- Closes the top of a sloping chute, so that nothing falls among the cassettes sliding down it.
- Datum: chute's middle; u up the slope from the first magazine's front edge, w square to it.
- The side plates are 2 mm thick with inner faces at x ±19. Each has three slots, 16.2 mm long, centred on u 65, 170 and 270, from w 19.9 to 22.1.
- Blocks are clamped flat against the plates' outer faces.
- Cover at least u 0 to 280; the chute ends at u 302.
- No load but a resting hand. It is put in as the plates close.
- 400 a year, in dry rooms.

Since the side plates are slotted and close from both sides, the cover needs no screws: it is caught between them. It is one flat piece of 2 mm steel DC01, laser-cut and painted black, with no bend.

The body is 37.6 mm wide and closes the space between the plates from u 0 to 290. Three tabs on each edge, 16 mm long, enter the slots.

These are sizes of bare metal, and the paint needs room. A body 38 mm wide would have no play at all, and with a powder coat 0.06 to 0.08 mm thick its edges would hold the plates 0.12 to 0.16 mm too far apart. At 37.6 mm it has 0.2 mm at each side, and at least 0.12 mm once it is painted.

The plates are painted too: on tab and slot together the coat takes 0.12 to 0.16 mm at each face. Slots of 16.2 x 2.2 mm leave only 0.1 mm there, and the painted tabs don't go in. The plates' designer is therefore asked to open the slots to 16.6 x 2.6 mm about the same centres. That gives 0.3 mm at each end and at each face, and at least 0.14 mm after painting.

The tabs end at x ±20.7, which is 0.3 mm short of the plates' outer faces, and still 0.1 mm short when the cover lies against one plate. Longer ones would hold the clamped blocks off the plates. The outline is the same left and right, so the cover can go in either face up.

The model, in CadQuery:

```python
"""Chute cover."""

import cadquery as cq

INNER_X = 19
INNER_T = 2
COVER_W, COVER_TABS_U = 20, (65, 170, 270)
BODY_PLAY = 0.2  # between the body and each plate, with room for the paint

tabs = (
    cq.Workplane("XY", origin=(0, 0, COVER_W))
    .pushPoints([(0, u) for u in COVER_TABS_U])
    .rect(2 * (INNER_X + INNER_T - 0.3), 16)
    .extrude(2)
)

cover = (
    cq.Workplane("XY", origin=(0, 0, COVER_W))
    .box(2 * (INNER_X - BODY_PLAY), 290, 2, centered=(True, False, False))
    .union(tabs)
)

result = cover
```
